The breaker's spring mechanism works between two upright plates. Design the right one: 3,000 a year, indoors. Places are back/up in mm from the cam shaft's axis.

- Bores: cam bush 20 at 0/0, latch shaft 10 at -24/122, flag rod 4 at -42/64, spring anchor 10 at 112/-64.
- Studs: inward 8 at -50/0, 10 at -15/48; outward 8 at 3/42.5.
- Outside posts: 5 at -10/-40, 4 at -2/-65.8 and 72/-45.
- Tie bars, M6: 70/-16, -10/139, 18/109.
- Buffer bar: M5 at -66.4/-49, dowels 5 at 8 above and below; 10.5/2 = 5.3 kN forward.
- Pole shaft 20 at 40/82, cranks welded on; 9.2/2 = 4.6 kN forward. Keeper: M5 at 52/63, 52/101.
- Pole housing: face at 90, M6 11.5 outward of your inner face at heights -21, 125. Below -37, legs 4.7 outward.
- Cover: inside at -72.9, floor -62.8, rear edge -11.
- A finger sweeps radius 42.5, 1 inside.
- Deck on top: underside at 145; the back of its front flange at -58, down to 89. The charge flag's tab stops on your front edge, at -58/42.

One sheet has to hold all these axes and take 5.3 kN at its front edge. I laser-cut and bend it from S355, 4 thick, since 3,000 a year don't justify a die this large.

The cover lets the nose reach 71.5 in front of the cam shaft. That leaves 2.6 of steel ahead of each buffer dowel: 5,300 / 2 / (2 x 2.6 x 4) = 127 MPa in shear, which S355 carries.

The pole shaft can't be threaded through a hole with its cranks on. Its seat is therefore a slot 20.2 wide, open to the rear. The 4.6 kN push forward against the slot's closed end, so the keeper takes no part of them.

The spring anchor sits on a flat tail that runs between the housing's legs, with 0.7 to spare. Two flanges, 30 high, take the housing bolts. The lower edge drops to -77 only behind the cover.

The outward stud is riveted into a countersink, because a raised head would meet the finger that passes 1 inside.

The model, in FreeCAD:

```python
"""Right frame plate. x = 0 is its inner face, and x points outward, y back and z up. The cam shaft's axis lies at y = 60, z = 137."""

import FreeCAD as App
import Part
from FreeCAD import Vector
import math

DOWEL_FIT = 0.02  # a hole is reamed so much under its dowel
SINK = 0.6  # depth of the countersink that a stud is riveted flush into
END_PLAY = 0.1
CLEAR = {3: 3.4, 4: 4.5, 5: 5.5, 6: 6.6, 8: 9, 10: 11}
POLE_PITCH = 95
CASE_FRONT = 150
FRAME_BOLTS = [(s * POLE_PITCH / 2, z) for s in (-1, 1) for z in (116, 262)]
CAM_AT, DRIVE_AT, POLE_AT, PAWL_AT, MOON_AT, ANCHOR_AT, FLAG_AT = (60, 137), (10, 137), (100, 219), (45, 185), (36, 259), (172, 73), (18, 201)
FRAME_X = 36
FRAME_T = 4
FRAME_R = 3.2
SPRING_PIN = (10, -54)
BUFFER_T = 10
BUFFER_PLATE_T = 4
BUFFER_Z = 88
BUFFER_SECTION = (10, 25)
BUFFER_DOWEL = (5, 14)
BUFFER_DOWEL_ZS = (-8, 8)
MOON_D = 10
SPRING_BAR = (78, 246)
DECK_BAR = (50, 276)
SPACER_AT = (130, 121)
DECK_Z = 282
KEEPER_SCREWS = [(112, 200), (112, 238)]
CLICK_PIVOT = (36, -20)
CLICK_POST = (63, -19)
HOLD_TURN = -75
HANDLE_STOP = (63, 179.5)
HANDLE_POST = (132, 92)


def turn(p, angle):
    a = math.radians(angle)
    return p[0] * math.cos(a) - p[1] * math.sin(a), p[0] * math.sin(a) + p[1] * math.cos(a)


def plus(p, q):
    return p[0] + q[0], p[1] + q[1]


SPRING_EYE = plus(DRIVE_AT, SPRING_PIN)
GUIDE_EYE = 14.6
BUFFER_FACE = SPRING_EYE[0] - GUIDE_EYE / 2 - END_PLAY
BUFFER_BAR = (BUFFER_FACE - BUFFER_PLATE_T - BUFFER_T - BUFFER_SECTION[0] / 2, BUFFER_Z)
BUFFER_DOWELS = [plus(BUFFER_BAR, (0, z)) for z in BUFFER_DOWEL_ZS]


def outline(corners):
    """A polygon in x, y; a third number rounds that corner."""
    points = [Vector(c[0], c[1], 0) for c in corners]
    runs = []  # start, middle and end of each corner
    for i, p in enumerate(points):
        r = corners[i][2] if len(corners[i]) > 2 else 0
        if not r:
            runs.append((p, None, p))
            continue
        a = (points[i - 1] - p).normalize()
        b = (points[(i + 1) % len(points)] - p).normalize()
        half = a.getAngle(b) / 2
        run, rise = r / math.tan(half), r / math.sin(half) - r
        runs.append((p + a * run, p + (a + b).normalize() * rise, p + b * run))
    edges = []
    for i, (start, middle, end) in enumerate(runs):
        edges.append(Part.LineSegment(runs[i - 1][2], start).toShape())
        if middle:
            edges.append(Part.Arc(start, middle, end).toShape())
    return Part.Face(Part.Wire(edges))


def holes(places, d):
    """Holes through the plate, at y, z."""
    return [Part.makeCylinder(d / 2, FRAME_T, Vector(0, y, z), Vector(1, 0, 0)) for y, z in places]


def rivet_hole(place, d, start, way):
    """A hole for a stud, countersunk at x = start; way is the direction along x into the plate."""
    sink = Part.makeCone(d / 2 + SINK, d / 2, SINK, Vector(start, *place), Vector(way, 0, 0))
    return holes([place], d) + [sink]


HOLD_PIVOT, HOLD_POST = [plus(CAM_AT, turn(p, HOLD_TURN)) for p in (CLICK_PIVOT, CLICK_POST)]
TIE_BARS = [SPACER_AT, DECK_BAR, SPRING_BAR]
bores = [(HOLD_PIVOT, 5), (HOLD_POST, 4), (HANDLE_POST, 4)]
studs = [(HANDLE_STOP, 8)]

root = CASE_FRONT - FRAME_T - FRAME_R

# the plate, drawn in y, z
profile = outline([(2, 112, 5), (-11.5, 103, 3), (-11.5, 75, 3), (51, 75), (56, 60, 3), (184, 60, 5), (184, 92, 5),
                   (root - 3, 92, 3), (root - 3, DECK_Z, 3), (6, DECK_Z), (2, DECK_Z - 4)])
profile.Placement = App.Placement(Vector(0, 0, 0), App.Rotation(Vector(1, 1, 1), 120))
plate = profile.extrude(Vector(FRAME_T, 0, 0))

# the folded lugs
section = outline([(0, root - 4), (0, CASE_FRONT, FRAME_R + FRAME_T), (24, CASE_FRONT), (24, CASE_FRONT - FRAME_T),
                   (FRAME_T, CASE_FRONT - FRAME_T, FRAME_R), (FRAME_T, root - 4)])
lugs = [section.translated(Vector(0, 0, z - 15)).extrude(Vector(0, 0, 30)) for z in sorted({z for _, z in FRAME_BOLTS})]
piece = plate.multiFuse(lugs).removeSplitter()

cuts = [Part.makeCylinder(3, CASE_FRONT - root, Vector(x - FRAME_X, root, z), Vector(0, 1, 0)) for x, z in FRAME_BOLTS if x > 0]

# the slot for the pole shaft, open to the rear
y, z = POLE_AT
r = 20.2 / 2
low, high = Vector(0, y, z - r), Vector(0, y, z + r)
arc = Part.Arc(high, Vector(0, y - r, z), low).toShape()
sides = Part.makePolygon([low, Vector(0, CASE_FRONT, z - r), Vector(0, CASE_FRONT, z + r), high])
cuts.append(Part.Face(Part.Wire([arc] + sides.Edges)).extrude(Vector(FRAME_T, 0, 0)))

cuts += holes([CAM_AT], 20) + holes([MOON_AT], MOON_D) + holes([FLAG_AT], 4) + holes([ANCHOR_AT], 10)
cuts += holes(TIE_BARS, CLEAR[6]) + holes([BUFFER_BAR], CLEAR[5])
cuts += holes(BUFFER_DOWELS, BUFFER_DOWEL[0] - DOWEL_FIT) + holes(KEEPER_SCREWS, 5)
for p, d in bores:
    cuts += holes([p], d)
for p, d in ((DRIVE_AT, 8), (PAWL_AT, 10)):
    cuts += rivet_hole(p, d, FRAME_T, -1)
for p, d in studs:
    cuts += rivet_hole(p, d, 0, 1)

result = piece.cut(cuts).removeSplitter()
Part.show(result)
```
